A buffer is needed on each face of an air cylinder's piston, so that piston and end cap never meet metal to metal. That is 40,000 buffers a year.

It sits on a neck 22 mm in diameter and 4 mm long, between the piston's face and a 25 mm shoulder, and must stay there by itself. The cylinder bore is 50 mm. The cap meets it with a flat ring from 33.6 to 49.3 mm in diameter, broken by an air slot of about 94 mm².

Landing energy is 1 J, with 1,650 N of air still pushing; the piston then rests under that force. To start the next stroke, air comes from the cap's centre, inside the flat ring, and must reach the piston's whole face. Unlubricated air, -10 to 60 °C.

TPU of 95 Shore A is soft enough to absorb the landing and can be moulded in one half of a tool, with a flat plate as the other. The washer is 48 mm across and 4 mm thick, the length of the neck. Its 21.7 mm bore grips the neck by 0.3 mm.

It meets the cap on about 740 mm², which is 2.2 MPa at rest. I estimate 0.6 mm of squeeze, 15%, with a peak of 6.6 kN: ½ × 6,600 × 0.0006 = 2 J, the 1 J of motion plus 1,650 N × 0.6 mm. That still has to be tested.

Pressed flat against the cap, a plain washer would shut the air off from the rim. Four notches, 3 mm wide and 1 mm deep, run from near the shoulder to the edge and let it through. The outside and bore taper slightly for draft.

The model, in CadQuery:

```python
"""Buffer."""

import cadquery as cq

BUFFER_D, BUFFER_BORE, BUFFER_L, NOTCH_W, NOTCH_L = 48, 21.7, 4, 3, 1  # a washer on each face of the piston
SPEAR_D = 25


def section(*corners):
    """Half section of a round piece, from (diameter, z) corners."""
    return cq.Workplane("XZ").polyline([(d / 2, z) for d, z in corners]).close()


buffer = (
    section((BUFFER_BORE, 0), (BUFFER_D, 0), (BUFFER_D - 0.2, BUFFER_L), (BUFFER_BORE + 0.1, BUFFER_L))
    .revolve(360, (0, 0, 0), (0, 1, 0))
    .copyWorkplane(cq.Workplane("XY", origin=(0, 0, BUFFER_L)))
    .polarArray(BUFFER_D / 2, 0, 360, 4)  # notches let air reach the piston's rim
    .rect(BUFFER_D - SPEAR_D - 2, NOTCH_W)
    .cutBlind(-NOTCH_L)
)

result = buffer
```
